Needed: 24 a year, two for each machine. The tilting cradle of a heavy gripper hangs on two stub pins, one at each side, and each pin needs a firm seat in the cradle's side plate. Distances are from the side plate's inner face, outward.

- Side plate: 30 mm thick, with a round hole to suit the part.
- The yoke's cheek stands at 65 mm; a 4 mm bush flange lies in front of it.
- Stub pin: held end 55 mm in diameter and 55 long. Its shoulder bears on the seat's outer end.
- A fitted 13 mm cross pin with an M12 nut at each end locks the stub. It crosses 15 mm from the shoulder.
- Load: 100 kN across the stub, about 20 mm outside the seat's end.

A 30 mm plate is too short a seat for an overhung pin, so I weld in a longer boss. It is 60 mm long: flush with the plate inside and reaching to 60 outside, which leaves 1 mm to the bush's flange. Over the stub's 55 mm the edge pressure is about 200 MPa, which S355 bears.

The outside diameter is 100 mm round a 55 bore, a wall of 22.5 mm. The 13 mm cross hole lies 15 mm from the outer end. There it is outside the side plate, and the 24 mm spot faces for the nuts miss the plate by 3 mm. They are 2.5 mm deep, so the nuts seat on flats 95 mm apart.

The boss is turned from thick tube with 1 mm chamfers. Bore and cross hole are finished after welding, in line with the opposite boss.

The 3 mm beside the spot faces are too little for a fillet weld, whose legs would need 14 mm for a throat of 10, and inside, boss and plate are flush. So both welds lie in the plate's thickness. I ask the side plate's designer for a 100.2 mm hole with a bevel of 10 mm x 45 degrees on both faces, which makes it about 120 mm wide at the faces and leaves a 10 mm land to centre the boss. The welds fill the bevels, and the outer one may stand at most 3 mm up the boss. The load's moment about the plate's middle, 100 kN x 65 mm = 6.5 kNm, then puts about 40 MPa on the two welds. The boss itself needs no bevel; the model below shows it alone, without the plate or the welds.

CAD program (FreeCAD, mm):

```python
"""Cradle boss."""

import FreeCAD as App
import Part
from FreeCAD import Vector

CROSS_PIN = {16: (17, 12, 32), 12: (13, 9, 24)}  # fitted, with a nut at each end; thread: shank, waist that lets the grease by, spot face
SPOT_DEPTH = 2.5
STUB, STUB_CROSS = (55, 55), 15  # the held end's diameter and length, and its cross pin's place
CRADLE_BOSS = (100, 60)  # its welds lie in the bevels of the side plate's hole, clear of the spot faces


def boss(size, bore, cross):
    """Turned, welded in, then bored in line with its fellow."""
    d, length = size
    part = Part.makeCylinder(d / 2, length).cut(Part.makeCylinder(bore / 2, length + 2, Vector(0, 0, -1)))
    rims = [e for e in part.Edges if isinstance(e.Curve, Part.Circle)]
    part = part.makeChamfer(1, rims)
    return part.cut(cross_hole(*cross))


def cross_hole(size, z, faced):
    """Along X; with spot faces."""
    shank, _, spot = CROSS_PIN[size]
    hole = Part.makeCylinder(shank / 2, faced + 2, Vector(-faced / 2 - 1, 0, z), Vector(1, 0, 0))
    spots = [
        Part.makeCylinder(spot / 2, SPOT_DEPTH + 1, Vector(side * (faced / 2 - SPOT_DEPTH), 0, z), Vector(side, 0, 0))
        for side in (1, -1)
    ]
    return hole.multiFuse(spots)


result = boss(CRADLE_BOSS, STUB[0], cross=(12, CRADLE_BOSS[1] - STUB_CROSS, CRADLE_BOSS[0]))
Part.show(result)
```
